Design the lower half of a gripper finger: the lever between palm and fingertip. It turns 61°, from 16° inward of straight ahead to 45° outward, on a 6 mm pin, which is the datum axis; lengths run along the finger, widths from its middle plane.

The palm puts a block 23.4 mm thick round the pin, rounded to 12 mm from the axis, with free space out to 22 mm each side. Toward the other finger the block's front runs on as a flat wall, 11 mm ahead of the axis. A 5 mm gear sector lies from 12.5 to 17.5 mm off the middle; its tang runs 18.5 mm up the finger, with a 3 mm pin hole at 15. The fingertip hangs on a 4 mm pin at 75 mm, in a slot 18.6 mm wide. A 4 x 4 mm guide rod runs alongside, its centre 6.9 to 8.5 mm outside the pin's line. A 38 x 26 mm rubber pad goes on the gripping side.

If the servo stalls against this finger alone, it sees 15.6 N m. Two a year; keep it light.

Slots and pin holes enter this lever from three directions, and only two are needed a year, so it is printed in PA12, where such slots need no tooling.

At the root it forks round the palm's block, with a 24 mm opening. The web starts at 14 mm, 2 mm beyond the block's corner; with the finger fully inward, the web's inner edge clears the palm's flat front by 0.7 mm. The fork is 43 mm wide, so it stays 0.5 mm inside the free space. A 5.4 mm slot takes the sector, with 0.4 to spare for the print.

At 15.6 N m the sector's pin presses the 3.6 mm of nylon outside the sector to about 54 MPa, and printed PA12 bears some 45. The servo's current must therefore be limited, to about half of stall.

Outside, a 5 mm wide channel begins 4.2 mm from the pin's line, so above the fork the rod stays within the finger, to half a millimetre, over the whole swing. Pockets on both sides of the channel save weight but leave 3 mm behind the rubber pad.

The lever tapers to 30 mm at the shoulder, then to an 18 mm tongue for the fingertip. Pivot holes are 0.2 mm over their pins.

CAD program (FreeCAD, mm):

```python
"""Driving finger. From its pivot along y: a fork that holds the sector, a web with the guide rod's channel outside, and a tongue for the tip."""

import math
import FreeCAD as App
import Part
from FreeCAD import Vector


def bore(spot, diameter, depth):
    return Part.makeCylinder(diameter / 2, depth, spot - Vector(0, 0, depth))


def slab(x0, x1, y0, y1, z0, z1):
    corner = Vector(min(x0, x1), min(y0, y1), min(z0, z1))
    return Part.makeBox(abs(x1 - x0), abs(y1 - y0), abs(z1 - z0), corner)


SEAT_PLAY = 0.2
PALM = 82
PALM_THICK = 50
PIVOT_X = 29
PIVOT_Y = 74
PIVOT_PIN = 6
FINGER = 75
FINGER_SHUT = 15
FINGER_HALF, FINGER_EYE, FINGER_FORK, FINGER_WEB, FINGER_SHOULDER, TONGUE, TONGUE_EYE = 21.5, 6.5, 12, 14, 62, 18, 4.5
TIP_WIDE = 30
KNUCKLE_PIN = (4, 30)
ROD = 4
MODULE = 1
PINION_TEETH = 20
SECTOR_TEETH = 40
GEAR_Z = 12.5
GEAR_WIDE = 5
TANG = 15
TANG_ANGLE = -126
TANG_PIN = (3, 16)
SECTOR_PLAY = 0.4  # over the sector's plate, in the finger's printed slot
GEAR_X = MODULE * PINION_TEETH / 2
MESH = math.degrees(math.acos((PIVOT_X - GEAR_X) / (MODULE * (PINION_TEETH + SECTOR_TEETH) / 2)))  # the slope of the line from pinion to pivot


def handed(hand):
    """Turns what is drawn for the right finger over to the left."""
    return App.Placement(Vector(0, 0, 0), App.Rotation(Vector(0, 1, 0), 90 - 90 * hand))


def finger_at(hand):
    return App.Placement(Vector(hand * PIVOT_X, PIVOT_Y, 0), App.Rotation(Vector(0, 0, 1), hand * FINGER_SHUT))


def sector_at(hand):
    """The right sector has a tooth on the line of centres, and the left one a gap."""
    pivot = App.Placement(Vector(hand * PIVOT_X, PIVOT_Y, GEAR_Z + GEAR_WIDE / 2), App.Rotation())
    angle = 180 + MESH - (hand < 0) * 180 / SECTOR_TEETH
    return pivot * handed(hand) * App.Placement(Vector(0, 0, -GEAR_WIDE / 2), App.Rotation(Vector(0, 0, 1), angle))


def tang_pin(hand):
    """In the finger's own axes."""
    tang = App.Rotation(Vector(0, 0, 1), TANG_ANGLE).multVec(Vector(TANG, 0, 0))
    at = finger_at(hand).inverse().multVec(sector_at(hand).multVec(tang))
    return Vector(at.x, at.y, FINGER_HALF)


hand = 1

side = [(-FINGER_EYE, 0), (6, -2), (12, 20), (10, FINGER_SHOULDER), (2.5, FINGER_SHOULDER + 3), (2.5, FINGER), (-TONGUE_EYE, FINGER), (-FINGER_EYE, FINGER_SHOULDER)]
points = [Vector(hand * x, y, -PALM_THICK) for x, y in side]
web = Part.Face(Part.makePolygon(points + points[:1])).extrude(Vector(0, 0, 2 * PALM_THICK))
eye = Part.makeCylinder(FINGER_EYE, 2 * PALM_THICK, Vector(0, 0, -PALM_THICK))
tongue = Part.makeCylinder(TONGUE_EYE, 2 * PALM_THICK, Vector(0, FINGER, -PALM_THICK))
outline = web.multiFuse([eye, tongue]).removeSplitter()

half = [(-PALM, FINGER_HALF), (22, FINGER_HALF), (FINGER_SHOULDER, TIP_WIDE / 2), (FINGER_SHOULDER, TONGUE / 2), (PALM, TONGUE / 2)]
points = [Vector(-PALM, y, -z) for y, z in half] + [Vector(-PALM, y, z) for y, z in half[::-1]]
taper = Part.Face(Part.makePolygon(points + points[:1])).extrude(Vector(2 * PALM, 0, 0))

finger = outline.common(taper)
finger = finger.cut(slab(-PALM, PALM, -PALM, FINGER_WEB, -FINGER_FORK, GEAR_Z))
finger = finger.cut(slab(-PALM, PALM, -PALM, TANG + 4, GEAR_Z, GEAR_Z + GEAR_WIDE + SECTOR_PLAY))
finger = finger.cut(slab(hand * 4.2, hand * PALM, 0, FINGER_SHOULDER + 4, -ROD / 2 - 0.5, ROD / 2 + 0.5))
for s in (-1, 1):  # pockets beside the channel lighten it
    finger = finger.cut(slab(hand * -3.5, hand * PALM, TANG + 9, FINGER_SHOULDER - 11, s * 5, s * 13))
finger = finger.cut(bore(Vector(0, 0, FINGER_HALF), PIVOT_PIN + SEAT_PLAY, 2 * FINGER_HALF))
finger = finger.cut(bore(Vector(0, FINGER, FINGER_HALF), KNUCKLE_PIN[0] + SEAT_PLAY, 2 * FINGER_HALF))
finger = finger.cut(bore(Vector(0, FINGER_SHOULDER - 6, FINGER_HALF), 4, 2 * FINGER_HALF))
finger = finger.cut(bore(tang_pin(hand), *TANG_PIN))

result = finger.removeSplitter()
Part.show(result)
```
